The equipment end of a mains cord needs its outer body. Zero is the face that enters the inlet.

The inlet's recess is 29 x 21 mm, and the first 21 mm of the body must fit it. Elsewhere there is room for 35 x 26 mm, and 75 mm in length.

Inside sits a contact carrier of glass-filled PBT, about 24.5 x 17.5 mm at 2 and 25 x 18 at 29, ending at 34.5. Rims round its three blade slots reach the face. Two ducts of 3.4 x 5.6 mm run right through it. Three caps on its back end at 35.7, with fins to 40. From there three cores run to a PVC sheath, 8.4 mm across, that starts at 46.

Users pull it out by hand with up to 60 N, tug the cable with 60 N, and bend the cable sharply. The contacts inside must not shift. 60,000 a year.

The sheath is PVC, so plasticised PVC of 90 Shore A, moulded over the wired carrier, fuses to it. Over 21 mm of sheath, 60 N gives only 0.11 MPa. I do not count on a bond to the PBT: the body wraps the carrier and runs through its ducts, which tie the face to the grip.

The nose is 28 x 20 mm at its root, with half a degree of draft. It leaves 0.5 mm a side in the recess and a skin of about 1.1 to 1.6 mm over the carrier.

The grip starts at 30.5 x 23 mm and narrows to a waist 18.5 wide. Fingers pull on a 23 x 21 flange behind it, so no side wings use up the room.

The tail tapers from 17.5 to 16.5 mm and ends at 67. Three slots, 1.8 wide, let it bend. Their bridges lie in turn at the sides and at top and bottom, so no one direction is stiff all along.

The model, in CadQuery:

```python
"""Connector body."""

import math
import cadquery as cq

DRAFT, SIDE_DRAFT = 0.5, 1.5
PLAY = 0.1
CHAMFER = 0.3
EDGE = 0.5
OVERLAP = 2
MARK_H, MARK_D = 0.3, 2.2  # what an insert's gate mark takes out of the shot over it
CABLE_D = 8.4
CORE_D = 2.8
CORE_LAY = 1.85
CONNECTOR_SHEATH_X = 46
SLOT_ROOT_D, BRIDGE_W = 11.5, 3.5
NOSE_W, NOSE_H, NOSE_L, NOSE_R = 28, 20, 21, 3.5
POLE_PITCH, EARTH_OFFSET = 13, 8
SLOT_W = 6.6
EARTH_SLOT_W = 7.2
SLOT_H = 2.6
GRIP_W, GRIP_H, GRIP_END, GRIP_R, GRIP_BLEND, SHOULDER_R = 30.5, 23, 33, 4, 7, 0.75
WAIST_W, WAIST_H, WAIST_X = 18.5, 17.5, 41
FLANGE_W, FLANGE_H, FLANGE_X, FLANGE_END, FLANGE_EDGE = 23, 21, 44, 49, 2.2
TAIL_D, TAIL_END_D, TAIL_END, TAIL_SLOTS, TAIL_SLOT_W = 17.5, 16.5, 67, (54, 58.5, 63), 1.8
PANELS, PANEL_DEPTH, PANEL_DRAFT = [(27, 7, 18), (35, 5.5, 11)], 0.3, 10  # x, length, width
WEB_Y = 4.9
EDGE_Y = 4.2
CARRIER_W, CARRIER_H, CARRIER_R, CARRIER_X, CARRIER_END = 25, 18, 2.5, 2, 34.5
RIM = 0.9  # round each slot, flush with the face and of its colour: it stands on the mould's steel and sets the contacts' depth
REAR_X, REAR_W, REAR_H = 29, 24.2, 16.8
DUCT_W, DUCT_Y, WELL_W, WELL_H, WELL_END, FIN_Y = 3.4, 9, 2.4, 5.6, 20, 6.7
CAP_END = 35.7
CAP_W = 10.6
CAP_H = 7.5
CAP_R = 2
CORE_SLOT = 2.5
FIN_T = 1.5
FIN_END = 40
LAY = [(-math.sin(math.radians(angle)), -math.cos(math.radians(angle))) for angle in (0, 120, 240)]  # y, z
POLES = [
    cq.Location((0, 0, EARTH_OFFSET / 2)),
    cq.Location((0, -POLE_PITCH / 2, -EARTH_OFFSET / 2)),
    cq.Location((0, POLE_PITCH / 2, -EARTH_OFFSET / 2), (1, 0, 0), 180),
]
SLOT_WS = [EARTH_SLOT_W, SLOT_W, SLOT_W]
CORE_AT = cq.Vector(0, WEB_Y + PLAY - CORE_SLOT / 2, 0)
CAP_Y = (WEB_Y - EDGE_Y - PLAY) / 2
CONNECTOR_CORES = [
    ((pole * cq.Location((CAP_END, CORE_AT.y, 0))).toTuple()[0], (CONNECTOR_SHEATH_X, y * CORE_LAY, -z * CORE_LAY))
    for pole, (y, z) in zip(POLES, LAY)
]
CARRIER_GATE = (REAR_X, CARRIER_W / 2, 0)
CAP_GATE = (CAP_END, CAP_Y - CAP_W / 2, 0)
GRIP_SLOPE = (GRIP_H - WAIST_H) / 2 / (FLANGE_X - NOSE_L)


def across(x, y=0.0, z=0.0):
    """The workplane across the connector at x."""
    return cq.Workplane("YZ", origin=(x, y, z))


def rounded(workplane, width, height, radius):
    """A rectangle with rounded corners, ready to extrude."""
    return workplane.rect(width - 2 * radius, height - 2 * radius).offset2D(radius)


def turned(*corners):
    """A solid of revolution about x, from corners (x, radius)."""
    return cq.Workplane("XY").polyline(corners).close().revolve(360, (0, 0, 0), (1, 0, 0))


def rod(d, start, end):
    return across(start).circle(d / 2).extrude(end - start)


def gate_mark(gate, d=MARK_D):
    return cq.Workplane("XZ", origin=gate).workplane(offset=-MARK_H).circle(d / 2).extrude(2 * MARK_H)


def core_fan(terminal, sheath):
    path = cq.Workplane("XY").spline([terminal, sheath], tangents=[(1, 0, 0), (1, 0, 0)])
    return across(*terminal).circle(CORE_D / 2).sweep(path)


def cable_end(cores, end):
    """The cores and the sheath's end, as they lie in a mould."""
    return [*(core_fan(*core) for core in cores), rod(CABLE_D, cores[0][1][0], end)]


def relief_slot(x, width, bridge_turn=0):
    """A slot round a cable tail, broken by two bridges."""
    root, rim = (width - CHAMFER) / 2, TAIL_D / 2 + 1
    ring = turned((x - root, SLOT_ROOT_D / 2), (x - width / 2, rim), (x + width / 2, rim), (x + root, SLOT_ROOT_D / 2))
    bridges = across(x - width).ellipse(BRIDGE_W / 2, TAIL_D, bridge_turn).extrude(2 * width)
    return ring.cut(bridges)


def ducts():
    """Two ducts lead the melt through the carrier to the face, and tie the face to the grip. A blind well cores the wall between line and neutral."""
    part = rounded(across(CARRIER_X, 0, -EARTH_OFFSET / 2), WELL_W, WELL_H, 2 * EDGE).extrude(WELL_END - CARRIER_X, taper=DRAFT)
    for y in (-DUCT_Y, DUCT_Y):
        duct = rounded(across(CARRIER_X, y, EARTH_OFFSET / 2), DUCT_W, WELL_H, 2 * EDGE)
        part = part.union(duct.extrude(CARRIER_END - CARRIER_X, taper=DRAFT))
    return part


def fin(start, y=0.0, z=0.0):
    """A fin that keys into the grip, and keeps its wall thin."""
    return rounded(across(start, y, z), FIN_T, WELL_H, EDGE).extrude(FIN_END - start, taper=DRAFT)


def carrier_outside():
    sections = [
        rounded(across(x), width, height, CARRIER_R).val()
        for x, width, height in ((REAR_X, CARRIER_W, CARRIER_H), (CARRIER_END, REAR_W, REAR_H))
    ]
    part = cq.Workplane(obj=cq.Solid.makeLoft(sections))
    front = rounded(cq.Workplane("ZY", origin=(REAR_X, 0, 0)), CARRIER_H, CARRIER_W, CARRIER_R)
    part = part.union(front.extrude(REAR_X - CARRIER_X, taper=DRAFT))
    for pole, width in zip(POLES, SLOT_WS):
        rim = rounded(across(0), width + 2 * RIM, SLOT_H + 2 * RIM, EDGE).extrude(CARRIER_X)
        part = part.union(rim.val().moved(pole))
    return part.cut(ducts()).union(fin(CARRIER_END, -FIN_Y, EARTH_OFFSET / 2))


def cap_back():
    """The flange, which the melt presses onto the carrier's back, and its fin."""
    return rounded(across(CARRIER_END, CAP_Y), CAP_W, CAP_H, CAP_R).extrude(CAP_END - CARRIER_END).union(fin(CAP_END))


def grip_face():
    """The sloping top of the grip."""
    return cq.Workplane(cq.Plane((NOSE_L, 0, GRIP_H / 2), (1, 0, -GRIP_SLOPE), (GRIP_SLOPE, 0, 1)))


def grip():
    """The upper half of the grip."""
    flank = [(NOSE_L - OVERLAP, GRIP_W / 2), (GRIP_END, GRIP_W / 2), (WAIST_X, WAIST_W / 2), (FLANGE_END - OVERLAP, WAIST_W / 2)]
    corners = [(x, -y) for x, y in flank] + flank[::-1]
    outline = cq.Wire.makePolygon([cq.Vector(x, y, 0) for x, y in corners], close=True)
    blends = [v for v in outline.Vertices() if GRIP_END - EDGE < v.X < WAIST_X + EDGE]
    part = (
        cq.Workplane("XY")
        .add(outline.fillet2D(GRIP_BLEND, blends))
        .toPending()
        .extrude(GRIP_H, taper=SIDE_DRAFT)
        .cut(grip_face().rect(4 * GRIP_H, 4 * GRIP_H).extrude(2 * GRIP_H))
    )
    part = part.faces(">Z").edges().filter(lambda e: abs(e.Center().y) > WAIST_W / 4).fillet(GRIP_R)
    part = part.cut(cq.Workplane("ZY", origin=(NOSE_L, 0, 0)).rect(4 * GRIP_H, 4 * GRIP_H).extrude(GRIP_H))
    part = part.faces("<X").edges().filter(lambda e: e.Center().z > EDGE).fillet(SHOULDER_R)
    for x, length, width in PANELS:
        panel = rounded(grip_face().workplane(offset=-PANEL_DEPTH).center(x - NOSE_L, 0), length, width, EDGE)
        part = part.cut(panel.extrude(2 * PANEL_DEPTH, taper=-PANEL_DRAFT))
    return part


def flange():
    """The upper half of the finger flange."""
    middle = (FLANGE_X + FLANGE_END) / 2
    return (
        cq.Workplane("XY", origin=(middle, 0, 0))
        .rect(FLANGE_END - FLANGE_X, FLANGE_W)
        .extrude(FLANGE_H / 2, taper=SIDE_DRAFT)
        .faces(">Z")
        .edges("|X")
        .fillet(NOSE_R)
        .edges()
        .filter(lambda e: e.Center().z > EDGE and abs(e.Center().x - middle) > EDGE)
        .fillet(FLANGE_EDGE)
    )


def connector_outside():
    part = grip().union(flange()).mirror("XY", union=True)
    nose = rounded(cq.Workplane("ZY", origin=(NOSE_L, 0, 0)), NOSE_H, NOSE_W, NOSE_R)
    part = part.union(nose.extrude(NOSE_L, taper=DRAFT))
    part = part.union(turned((FLANGE_END - OVERLAP, 0), (FLANGE_END - OVERLAP, TAIL_D / 2), (TAIL_END - 2 * EDGE, TAIL_END_D / 2),
                             (TAIL_END - EDGE, TAIL_END_D / 2 - EDGE), (TAIL_END, CABLE_D / 2), (TAIL_END, 0)))
    for x, turn in zip(TAIL_SLOTS, (90, 0, 90)):
        part = part.cut(relief_slot(x, TAIL_SLOT_W, turn))
    return part


def wired_carrier(end=TAIL_END):
    """What stands in the connector's mould: the shut carrier, the cores and the sheath's end."""
    part = carrier_outside().union(gate_mark(CARRIER_GATE))
    for piece in cable_end(CONNECTOR_CORES, end):
        part = part.union(piece)
    cap = cap_back().union(gate_mark(CAP_GATE))
    for pole in POLES:
        part = part.union(cap.val().moved(pole))
    return part


result = connector_outside().cut(wired_carrier())
```
